- Side plate of a demolition machine's outer arm: two plates, 108 mm apart inside, with 6 mm webs between them.
- Datum: the main pivot; u along the arm, v up. All sizes in mm.
- Bearing hubs, 70 outside, pass through at (0, 0), (851, −13) and (940, 0).
- Cylinder bosses, 60 outside, pass through at (171, −179) and (4, 172).
- At u = 400 the webs' middles lie at v = 40 and v = −64.
- The lower cylinder pushes 90 kN and can turn the arm with 22 kN m. The tool's point may be jammed 1,385 beyond the last hub, in line with the arm.
- The neighbouring arm's web ends 90 behind the main pivot, at v = 50.
- 200 plates a year.

The plate links five round seats, so its outline is drawn as rounds about four of them, joined by wide curves. The rounds leave 11 to 23 mm of metal outside the seats, and 20 mm remains between the two hubs at the tip.

With the point jammed, the arm bends at u = 400 with 22 × (2,325 − 400) / 2,325 = 18 kN m. There the plate is about 128 mm deep. Two plates of 10 mm with their webs see about 170 MPa, half the yield of S355.

The deep root carries the cylinder bosses out to long levers, and hollow curves of 260 and 420 mm radius lead from it into the slim front without a sharp notch. Round the pivot the radius is 58 mm, which clears the neighbour's web.

Seats are laser cut 0.3 mm over size for welding. The plate is flat, so one cut serves both sides.

The part in OpenSCAD (millimetres):

```openscad
// Arm 3 side.

$fn = 360;

ARM3_LENGTH = 940;
// pins of cylinders 3 and 4, and of the rockers
ARM3_HEEL = [171, -179];
ARM3_HORN = [4, 172];
ARM3_ROCKER = [851, -13];
HUB_D = 70;
BOSS_D = 60;
WELD_GAP = 0.3;
SIDE_T = 10;

HUB_SEAT = HUB_D + WELD_GAP;
BOSS_SEAT = BOSS_D + WELD_GAP;

tip = [ARM3_LENGTH, 0];

// [point, radius of the circle that the outline runs round, fillet of a plain corner]
corners = [
    [[0, 0], 58, 0],
    [[70, -130], 0, 200],
    [ARM3_HEEL, 42, 0],
    [[350, -74], 0, 260],
    [[850, -72], 0, 150],
    [tip, 46, 0],
    [[290, 50], 0, 420],
    [ARM3_HORN, 45, 0]
];

function full_turn(a) = a - 360 * floor(a / 360);

function turn(point, degrees) = [
    point[0] * cos(degrees) - point[1] * sin(degrees),
    point[0] * sin(degrees) + point[1] * cos(degrees)
];

function heading(a, b) = atan2(b[1] - a[1], b[0] - a[0]);

// Direction of the straight edge between two corners, tangent to their circles.
function way(a, b) =
    heading(a[0], b[0]) - asin((b[1] - a[1]) / norm(b[0] - a[0]));

// Points of the arc at a corner, between the edges that arrive and leave.
function bend(corner, before, after) =
    let (
        is_round = corner[1] > 0,
        sweep = is_round
            ? full_turn(after - before)
            : full_turn(after - before + 180) - 180,
        r = is_round ? corner[1] : sign(sweep) * corner[2],
        centre = is_round
            ? corner[0]
            : corner[0] + turn([-r * tan(sweep / 2), r], before),
        steps = max(1, ceil(abs(sweep) * $fn / 360))
    )
    [for (k = [0:steps]) centre + turn([0, -r], before + sweep * k / steps)];

// An area through corners, anticlockwise.
module outline(corners) {
    n = len(corners);
    ways = [for (i = [0:n - 1]) way(corners[i], corners[(i + 1) % n])];
    polygon([
        for (i = [0:n - 1])
            for (p = bend(corners[i], ways[(i + n - 1) % n], ways[i])) p
    ]);
}

module holes(points, d) {
    for (p = points)
        translate(p) circle(d = d);
}

linear_extrude(height = SIDE_T, center = true)
    difference() {
        outline(corners);
        holes([[0, 0], tip, ARM3_ROCKER], HUB_SEAT);
        holes([ARM3_HEEL, ARM3_HORN], BOSS_SEAT);
    }
```
